A track wheel's axle is bolted to the outside of a 12.7 mm steel frame wall by four M8 bolts. Their heads are on the inside, and we need something for them to bear on.

Taking the axle's centre as datum, the bolts sit on a 58 mm circle at 45 degrees. At the front wheels the wall has plain 9 mm holes. At the rear wheels the axle slides to tension the belt, so the wall has level slots instead: two 9 mm wide, 20.5 mm above and below centre, and one of 16.3 mm in the middle. The same part should serve both.

The flat area round the centre reaches 34 mm to each side, 31 mm down and 71 mm up. The wheel's load adds up to 1.8 kN to a bolt's preload. Mud and water reach it. We need 80 a year.

Over a slot, an M8 head of 13 mm rests on only 2 mm each side, and would dig in when tightened. Loose washers would help, but there would be four to hold in place while the axle is moved. One plate under all four heads bridges the slots and slides along with the axle.

It is a 57 mm square with 8 mm corners. That keeps 3.5 mm of metal outside the bolt holes and leaves at least 2.5 mm to the edge of the flat area. The holes are 9 mm, on the 58 mm circle.

I choose S355, 4.76 mm thick, so that the plate stays flat under the preload across the slots. It is a plain flat blank, so the laser cuts outline and holes together and nothing else is needed but tumbling the edges. Zinc plating suits a part that has to slide and be undone; a thick coating under bolt heads would creep and lose preload.

CAD program (OpenSCAD, mm):

```openscad
// Axle clamp.

$fn = 96;

clear_8 = 9;
washer_t = 4.76;
axle_circle = 58;
clamp_w = 57;
corner_r = 8;
eps = 0.01;

axle_angles = [45:90:315];

module circle_of(d, angles) {
    for (a = angles)
        translate([d / 2 * cos(a), d / 2 * sin(a), 0])
            children();
}

module rounded_square(w, r) {
    offset(r = r)
        square(w - 2 * r, center = true);
}

module axle_clamp() {
    difference() {
        linear_extrude(height = washer_t)
            rounded_square(clamp_w, corner_r);
        circle_of(axle_circle, axle_angles)
            translate([0, 0, -eps])
                cylinder(d = clear_8, h = washer_t + 2 * eps);
    }
}

axle_clamp();
```
